Eight extra electrical contacts and a proximity switch need a carrier on the side of a round tool changer. Heights are from the changer's contact face, angles from +x.

- It bears on a 70 mm cylinder, from 0 to 23.5 mm high. Two M2.5 threads, 6 mm deep, point radially at −78.5° and −41.5°, 13.5 mm up.
- Contact sockets: 2.02 mm across, gripped over 8 mm from the contact face, at R41 in fours about −60° and −120°, 5.8° apart.
- Solder terminals stand 3.5 mm above the sockets, under 3.3 mm sleeves, and need access from above.
- Wires of the −120° group leave inward, through a notch in the cylinder.
- Switch: 7.4 mm wide, centred on x 0, flat back at y −45.8, lower end at 0, one M2.5 screw 18 mm up.
- 24 V between contacts; 8 N of contact springs.
- 300 a year, without a mould.

With no mould and 24 V between contacts, the block is milled from black acetal plate. It is an arc between R35 and R46, 21 mm high, so it has room for the switch's screw at 18 mm.

Two bays are milled from above down to a floor 8 mm thick. The floor grips the sockets over their full length in 2.0 mm holes, and the bays leave the terminals open for soldering. The bay at −60° keeps a back wall of 2.5 mm. The one at −120° has none, so its wires go straight into the cylinder's notch.

The fixing screws pass radially beside the first bay. Their heads sink to R40 and leave 5 mm of acetal under the washers. Between these counterbores and the bay's rounded corners only about 0.8 mm remains, which is acceptable because the springs push with just 8 N. A flat at y −45.8 seats the switch, with its thread cut in the acetal.

CAD program (CadQuery, mm):

```python
"""Contact block."""

from math import cos, radians, sin
import cadquery as cq

PITCH = {2.5: 0.45, 3: 0.5, 4: 0.7, 5: 0.8}
CLEARANCE = {2.5: 2.9, 3: 3.4, 4: 4.5}
RING_H = 8
PROBES_IN_GROUP = 4
FLANGE_D = 70
NOTCH_R = 25
DRILL_PAST = 2  # pitches of drilled hole beyond a thread
BLOCK_R, BLOCK_H, BLOCK_CHAMFER = 46, 21, 1
BLOCK_END_ANGLE, BLOCK_FLAT, BLOCK_WALL = -35, 34.5, 3
BAY_ANGLES, BAY_W, BAY_BACK, BAY_CORNER = (-60, -120), 20, 37.5, 4.2
OPEN_BAY_W = 19  # narrower on the side of the end wall
BAY_PROBE_R, BAY_PROBE_STEP = 41, 5.8
BLOCK_SCREW_ANGLES = (BAY_ANGLES[0] - 18.5, BAY_ANGLES[0] + 18.5)
BLOCK_SCREW_Z = 13.5
BLOCK_SCREW_SEAT = 40
BLOCK_COUNTERBORE = 5.5
SENSOR_Y = 45.8
SENSOR_SCREW_Z = 18
SENSOR_THREAD = 6.5
SOCKET_D = 2


def polar(radius, angle, z=0):
    return (radius * cos(radians(angle)), radius * sin(radians(angle)), z)


def around(radius, angles, z=0):
    return [polar(radius, angle, z) for angle in angles]


def fan(middles, step):
    """The angles of the probes in groups about these middles."""
    return [middle + (k - (PROBES_IN_GROUP - 1) / 2) * step for middle in middles for k in range(PROBES_IN_GROUP)]


def radial(radius, angle, z):
    """A workplane that looks outward from the axis."""
    return cq.Workplane(cq.Plane(origin=polar(radius, angle, z), xDir=polar(1, angle + 90), normal=polar(1, angle)))


def drilled(thread, depth):
    return depth + DRILL_PAST * PITCH[thread]


def tapped(plane, thread, depth):
    """The room of a blind tapped hole below the workplane."""
    drill = plane.circle((thread - PITCH[thread]) / 2).extrude(-drilled(thread, depth))
    return plane.circle(thread / 2).extrude(-depth, combine=False).union(drill)


BAYS = list(zip(BAY_ANGLES, (BAY_BACK, NOTCH_R), (BAY_W, OPEN_BAY_W)))
BAY_PROBES = around(BAY_PROBE_R, fan(BAY_ANGLES, BAY_PROBE_STEP))

block = (
    cq.Workplane("XY")
    .circle(BLOCK_R)
    .extrude(BLOCK_H)
    .faces(">Z")
    .edges()
    .chamfer(BLOCK_CHAMFER)
    .cut(cq.Workplane("XY").circle(FLANGE_D / 2).extrude(BLOCK_H))
)

# An arc of a ring: one end radial with its corner cut off, the other parallel to the open bay
cuts = (
    (BLOCK_END_ANGLE + 90, 0),
    (BAY_ANGLES[1] - 90, OPEN_BAY_W - BAY_W / 2 + BLOCK_WALL),
    (0, BLOCK_FLAT),
    (-90, SENSOR_Y),
)
for angle, distance in cuts:
    block = block.cut(
        cq.Workplane("XY")
        .box(2 * BLOCK_R, 4 * BLOCK_R, BLOCK_H, centered=(False, True, False))
        .translate((distance, 0, 0))
        .rotate((0, 0, 0), (0, 0, 1), angle)
    )

# One bay has a back wall, the other opens onto a notch of the body
for angle, back, width in BAYS:
    block = block.cut(
        cq.Workplane("XY")
        .box(BLOCK_R, width, BLOCK_H, centered=False)
        .edges("|Z")
        .fillet(BAY_CORNER)
        .translate((back, BAY_W / 2 - width, RING_H))
        .rotate((0, 0, 0), (0, 0, 1), angle)
    )

block = block.cut(cq.Workplane("XY").pushPoints(BAY_PROBES).circle(SOCKET_D / 2).extrude(BLOCK_H))

for angle in BLOCK_SCREW_ANGLES:
    plane = radial(BLOCK_R, angle, BLOCK_SCREW_Z)
    block = block.cut(plane.circle(CLEARANCE[2.5] / 2).extrude(-BLOCK_R, combine=False))
    block = block.cut(plane.circle(BLOCK_COUNTERBORE / 2).extrude(BLOCK_SCREW_SEAT - BLOCK_R, combine=False))

block = block.cut(tapped(radial(SENSOR_Y, -90, SENSOR_SCREW_Z), 2.5, SENSOR_THREAD))

result = block
```
